Cables run through the middle of a robot arm's joint, and must not touch the motor's hollow shaft, which turns at up to 400 rpm round them. Design the tube that keeps them apart and turns with the slow output. From the joint's output face inward, the output hub offers a 26 mm bore between 3 and 35 mm. The fast shaft, with a 29 mm bore, runs from 68 to 150 mm. The thickest pair of cables is 7 and 5 mm across, and they may pull sideways with 50 N at the inner end. Each robot has two such joints, so 60 are needed a year.

The tube is held at one end only, so its free end must not bend into the fast shaft. It sits in the hub from 4 to 35 mm and stands out 118 mm, to 153 mm from the output face.

I turn it from 6061-T6: 26.05 mm outside, a press fit in the hub, and 23 mm inside. The gap to the shaft is 1.5 mm all round. With 50 N at the tip the tube bends 50 x 118³ / (3 x 69,000 x 8,870) = 0.04 mm, so the 1.5 mm wall is stiff enough, and the bore passes both cables with room to thread them.

It is 149 mm long. The bore is made from both ends, and the outside turned in one pass against the tailstock, so that the tube runs true along its length. Both ends are chamfered 0.3 mm, inside and out, where the cables bend over them.

The tube stands 3 mm out of the fast shaft. If it ended flush, at 150 mm, a cable that is pulled sideways over its end would lie on the shaft's turning rim. The joint's cover, 168 mm from the output face, leaves 15 mm for the cables.

CAD program (build123d, mm):

```python
"""Arm cable sleeve. z = 0 is the joint's output face; depths inward from it are negative."""

from collections import namedtuple
from build123d import *

Drive = namedtuple("Drive", "size case output length case_circle case_screw case_count out_circle out_screw out_count dowel wave stator gap stack grip brake")
ARM_DRIVE = Drive(50, 170, 112, 96, 150, 8, 16, 78, 10, 8, 49, 19, 130, 96, 20, 14, 112)  # shoulder and elbow
END_TURNS = 4
CAN_BACK = 9
BRAKE_H = 11
ENCODER_H = 4
SLEEVE_D = 26
SLEEVE_BORE = 23
SLEEVE_OUT = 3  # it stands out of the fast shaft, and keeps the cables off the shaft's turning rim


def half_section(*steps):
    """The half section of a round piece through points (diameter, z); a third number is a chamfer there."""
    plain, points = [Vector(s[0] / 2, 0, s[1]) for s in steps], []
    for k, step in enumerate(steps):
        near = (plain[k - 1], plain[(k + 1) % len(steps)])
        points += [plain[k] + (n - plain[k]).normalized() * step[2] for n in near] if len(step) > 2 else [plain[k]]
    return Face(Wire.make_polygon(points))


def ring_section(bore, diameter, low, high, edge=0):
    broken = (edge,) if edge else ()
    inner = broken if bore else ()
    return half_section((bore, low, *inner), (diameter, low, *broken), (diameter, high, *broken), (bore, high, *inner))


def can_floor(drive):
    return -(drive.length + drive.stack + 2 * END_TURNS + 2)


def can_back(drive):
    return can_floor(drive) - CAN_BACK


def drive_end(drive):
    return can_back(drive) - BRAKE_H - ENCODER_H


drive = ARM_DRIVE

with BuildPart() as sleeve:
    revolve(ring_section(SLEEVE_BORE, SLEEVE_D + 0.05, drive_end(drive) - SLEEVE_OUT, -4, 0.3), Axis.Z)

result = sleeve.part
```
